The camera head and its pan drive come as one unit, about 7 kg, centred 140 mm above the mast column. This part is the unit's base and joins it to the column. Shocks reach three times gravity.

Positions are from the pan axis, x rear and y right:

- Column flange below: M4 screws from underneath at (±40, ±27), with nowhere to hold a nut. The flange has a 44 mm opening and ends at y ±35.
- Four M4 pillars above, at (±40, ±56), screwed from below.
- Slip ring: 22 mm body hanging into the column, 44 mm flange resting on top, three M3 threads on a 35 mm circle, the first toward +y.
- One lead rises at (−28, 44) through a rubber grommet for a 14 mm hole.

The mast cover leaves 133 × 150 mm, with 16 mm cut off each corner. We need 100 a year.

Everything here lies in one plane, so a flat laser-cut plate will do: aluminium 6061, 6 mm thick, 116 × 128 mm with its corners cut at 12 mm to stay clear of the cover.

A sideways shock gives 7 × 9.81 × 3 × 0.14 = 29 N m, or 180 N at each pillar over the 80 mm pitch. The nearest column screw is 29 mm away. That bends a 40 mm wide strip, less the screw's hole, with 5.2 N m: 24 MPa.

The thickness also gives the four column screws 6 mm of M4 thread, so no nuts are needed. The pillar holes are plain, 4.5 mm, and lie outside the column flange, where a key reaches them. The slip ring's body drops through a 22.4 mm hole. Its three screws come up through 3.4 mm holes, inside the flange's opening.

The model, in CadQuery:

```python
"""Top plate."""

import cadquery as cq

CLEAR = {2.5: 2.9, 3: 3.4, 4: 4.5, 5: 5.5, 6: 6.6, 8: 9, 10: 11}
FOOT_T = 6
TOP_PLATE = (58, 64, 12)
COLUMN_SCREWS = (40, 27)
PILLAR_AT = (40, 56)
SLIP_RING_CIRCLE = 35
PAN_BOARD_Y = 44
STEPPER_SOCKETS = {"supply": (-28, 0), "motor": (-14, 17), "home": (14, 17)}

PAN_CABLE_WAY, MAST_WAY_D = (STEPPER_SOCKETS["supply"][0], PAN_BOARD_Y), 14

x, y, corner = TOP_PLATE

result = (
    cq.Workplane("XY")
    .box(2 * x, 2 * y, FOOT_T, centered=(True, True, False))
    .edges("|Z")
    .chamfer(corner)
    .faces(">Z")
    .workplane(origin=(0, 0, 0))
    .hole(22.4)
    .polarArray(SLIP_RING_CIRCLE / 2, 90, 360, 3)
    .hole(CLEAR[3])
    .rarray(2 * PILLAR_AT[0], 2 * PILLAR_AT[1], 2, 2)
    .hole(CLEAR[4])
    .rarray(2 * COLUMN_SCREWS[0], 2 * COLUMN_SCREWS[1], 2, 2)
    .hole(4)
    .pushPoints([PAN_CABLE_WAY])
    .hole(MAST_WAY_D)
)
```
